A seal is needed round the seams of a robot's wrist, where milk and cleaning water run down the arm. Positions are from the socket's mouth.
- The seam lies in a recess of 73.6 mm diameter, from 10 mm behind the mouth to 3.3 mm beyond it, between barrels of 76 mm.
- Six countersunk M3 heads, about 7 mm wide and 0.2 mm under the surface, sit 5 mm behind the mouth.
- A 1 mm gap follows the mouth, bridged by a loose plastic ring. Beyond it the next housing may turn by ±175° at 180°/s, greased.
- The seal must stay on the socket, cover the screws and keep water out of the gap.
- It has to come off and go back on by hand for repairs.
- 2,000 are needed a year.

A stretched rubber band needs no fasteners and comes off by hand. NBR stands grease and milk fat, and compression moulding suits a simple ring at 2,000 a year.

The band is 13 mm wide and moulded at 76.2 mm outside. Stretched onto its seat it grows to about 78.1 mm, so it fills the recess and stands about 1 mm proud of the barrels. The brief sets no limit on this step, and a band with the same inside, moulded small enough to sit flush (about 74.1 mm outside), would keep only 0.2 mm of rubber over the gap. Two beads grip the socket, one on each side of the screw heads. They are moulded at 71.6 mm for a 73.6 mm seat, a stretch of 2.8%. A moulding error of 0.5 mm still leaves most of that grip. Between the beads the band is relieved by 0.4 mm.

Over the gap it thins from 1.9 to 1.3 mm. This hinge lets the lip follow the turning housing without pulling on the beads. The lip is moulded at 71.4 mm, slightly tighter than the beads, and touches along a narrow edge, which keeps drag low. Grease behind it feeds the edge. Both outer corners are bevelled by 0.4 mm.

The part in FreeCAD (millimetres):

```python
"""Small band."""

import math
import FreeCAD as App
import Part
from FreeCAD import Vector

SEAM_GAP = 1
BAND_GROOVE = 1.2
BAND_PROUD = 0.1
BAND_STRETCH, BAND_BEAD, BAND_BEAD_W, BAND_LIP = 1, 0.4, 1.3, 0.1  # on the radius: beads under their seat, web over the beads, lip under them
BAND_OVER = 3

r = 38  # barrel
band_w = 13
groove_r = r - BAND_GROOVE
band_r = groove_r - BAND_STRETCH


def corners(outline):
    """The outline with each corner (r, z, chamfer) replaced by the two ends of its chamfer."""
    out = []
    for i, p in enumerate(outline):
        if len(p) == 2:
            out.append(p)
            continue
        for q in (outline[i - 1], outline[(i + 1) % len(outline)]):
            share = p[2] / math.dist(p[:2], q[:2])
            out.append((p[0] + (q[0] - p[0]) * share, p[1] + (q[1] - p[1]) * share))
    return out


def section(outline):
    """A closed face through the corners of an outline."""
    points = [Vector(x, 0, z) for x, z in corners(outline)]
    return Part.Face(Part.makePolygon(points + points[:1]))


def band_inside():
    """From the socket's side, with its mouth at z = 0: a bead on each side of the screws, a thin hinge over the gap, and the lip."""
    low, web, lip, flank = BAND_OVER - band_w, band_r + BAND_BEAD, band_r - BAND_LIP, BAND_BEAD
    return [(web, low), (band_r, low + flank), (band_r, low + BAND_BEAD_W - flank), (web, low + BAND_BEAD_W),
            (web, -BAND_BEAD_W), (band_r, flank - BAND_BEAD_W), (band_r, -flank), (groove_r, SEAM_GAP - flank), (groove_r, SEAM_GAP + 0.2),
            (lip, BAND_OVER - 0.6), (lip, BAND_OVER - 0.3), (band_r + 0.1, BAND_OVER)]


inside, outside = band_inside(), r + BAND_PROUD
profile = section([*inside, (outside, inside[-1][1], 0.4), (outside, inside[0][1], 0.4)])

result = profile.revolve(Vector(0, 0, 0), Vector(0, 0, 1), 360)
Part.show(result)
```
